Design the rigid internal gear of a 30:1 strain wave reducer. Heights start at its face against the rear cover, whose 50 mm skirt surrounds it for 2.5 mm. Inside runs a flexible gear with 60 teeth, 35.9 mm over the tips, toothed from 0.5 to 8 mm. A cam pushes it out by 0.45 mm at two opposite places and draws it in as much between them, and each cam turn must shift it by two teeth. At 6 mm the gear seats on a bearing ring, which has a 38.6 mm socket 3 mm deep. Twelve M3 screws pass on a 44 mm circle every 30 degrees, and a 2.5 mm dowel at 15 degrees. The peak is 17 N m, or 940 N at the teeth, in grease. The shop has no special gear-cutting machine for internal teeth. Yearly need: 3,000.

Two teeth more than the flexible gear makes 62. The tips lie on 35.84 mm and the roots on 37.1 mm. With the cam's lift the teeth then overlap by 0.48 mm at the two meshing places, keep 0.15 mm at the roots, and pass 0.42 mm apart between them.

The flanks are straight, at about 30 degrees, and the tips have 0.6 mm rounds that keep tip off tip as the teeth enter. A broach cuts this form in one pass through the open bore. The material is ductile iron, bought as austempered bar, so no heat treatment follows to distort the teeth. The outside and the faces are ground true to them.

The body is 6 mm thick. A 2.5 mm spigot enters the bearing ring's socket, centres the gear and carries the teeth on to 8.5 mm, past the end of the mating teeth. Between the tooth roots and the screw holes 1.7 mm of iron remains.

The model, in build123d:

```python
"""Circular spline. Origin on the face toward the rear cover."""

import math
from build123d import *

PILOT_PLAY = 0.005  # off the male diameter of each pilot, which is ground to match its measured bore: the cam is rigid on the shaft
EDGE = 0.3
SMALL_EDGE = 0.2
M3_CLEAR = 3.5
DOWEL_D = 2.5
DOWEL_ANGLE = 15
PIN_PLAY = 0.1
RATIO = 30
FLEX_TEETH = 2 * RATIO
RING_TEETH = FLEX_TEETH + 2
MODULE = 0.6
WAVE = 0.45  # the cam's lift; a full module would tire the flexspline at this coarse pitch
ENGAGEMENT = 0.48  # low teeth: their working depth on the major axis
FLEX_CLEARANCE, RING_CLEARANCE = 0.22, 0.15  # at the roots; the barrel bends as a cone, whose wide end uses up 0.09
RING_SPACE_TIP, RING_SPACE_ROOT, RING_TIP_R = 0.87, 0.14, 0.6
FLEX_ROOT_D = MODULE * (FLEX_TEETH - 2.5)
FLEX_TIP_D = FLEX_ROOT_D + 2 * (ENGAGEMENT + FLEX_CLEARANCE)
RING_TIP_D = FLEX_TIP_D + 2 * (WAVE - ENGAGEMENT)
RING_PILOT_D = RING_TIP_D - 0.1  # the bore before the broach sizes the tips
RING_ROOT_D = FLEX_TIP_D + 2 * (WAVE + RING_CLEARANCE)
REAR_PCD, REAR_PLACES = 44, 12
REAR_ANGLES = [k * 360 / REAR_PLACES for k in range(REAR_PLACES)]
SPLINE_D, SPLINE_W, SPIGOT_D, SPIGOT_H = 50, 6, 38.6, 2.5
TOOTH_LEAD_IN = 0.3
SHAFT_TURN = 132
RING_TURN = ((RING_TEETH - FLEX_TEETH) * SHAFT_TURN + 180) % 360 / RING_TEETH  # there the ring's spaces meet the flexspline's teeth


def polar(d, angle):
    """The point at that angle on a circle of diameter d."""
    return d / 2 * math.cos(math.radians(angle)), d / 2 * math.sin(math.radians(angle))


def bolt_circle(d, angles, z=0):
    return [(*polar(d, a), z) for a in angles]


def half_section(*corners):
    """Sketch of a turned piece, from (diameter, height) corners."""
    with BuildSketch(Plane.XZ) as sketch:
        with BuildLine():
            Polyline(*[(d / 2, z) for d, z in corners], close=True)
        make_face()
    return sketch.sketch


def rims(builder, *corners):
    """The circular edges about the axis at those (diameter, height) corners."""
    circles = builder.edges().filter_by(GeomType.CIRCLE)
    return [e for e in circles if any(abs(e.radius - d / 2) + (e.arc_center - Vector(0, 0, z)).length < 1e-4 for d, z in corners)]


def chamfered_hole(d, depth):
    """Cutter for a plain hole down from z = 0, with its edge broken."""
    with BuildPart() as hole:
        revolve(half_section((0, 0), (d + 2 * SMALL_EDGE, 0), (d, -SMALL_EDGE), (d, -depth), (0, -depth)), Axis.Z)
    return hole.part


def ring_bore():
    """Sketch of the circular spline's toothed bore: straight flanks and rounded tips."""
    tip, root = math.sqrt(RING_TIP_D**2 - RING_SPACE_TIP**2) / 2, RING_ROOT_D / 2
    wide, narrow, pitch = RING_SPACE_TIP / 2, RING_SPACE_ROOT / 2, 360 / RING_TEETH
    space = [Vector(tip, -wide), Vector(root, -narrow), Vector(root, narrow), Vector(tip, wide), Vector(tip, -wide).rotate(Axis.Z, pitch)]
    with BuildSketch() as bore:
        with BuildLine():
            for k in range(RING_TEETH):
                Polyline(*[corner.rotate(Axis.Z, RING_TURN + k * pitch) for corner in space])
        make_face()
        fillet(bore.vertices().sort_by_distance((0, 0, 0))[:2 * RING_TEETH], RING_TIP_R)
    return bore.sketch


outside, spigot, top = SPLINE_D - PILOT_PLAY, SPIGOT_D - PILOT_PLAY, SPLINE_W + SPIGOT_H
with BuildPart() as spline:
    revolve(half_section((RING_PILOT_D, 0), (outside, 0), (outside, SPLINE_W), (spigot, SPLINE_W), (spigot, top), (RING_PILOT_D, top)), Axis.Z)
    chamfer(rims(spline, (outside, 0), (outside, SPLINE_W), (spigot, top)), EDGE)
    chamfer(rims(spline, (RING_PILOT_D, 0), (RING_PILOT_D, top)), TOOTH_LEAD_IN)
    with Locations(*bolt_circle(REAR_PCD, REAR_ANGLES, SPLINE_W)):
        Hole(M3_CLEAR / 2)
    with Locations(*bolt_circle(REAR_PCD, [DOWEL_ANGLE], SPLINE_W)):
        add(chamfered_hole(DOWEL_D + PIN_PLAY, SPLINE_W), mode=Mode.SUBTRACT)
    extrude(ring_bore(), top, mode=Mode.SUBTRACT)

result = spline.part
```
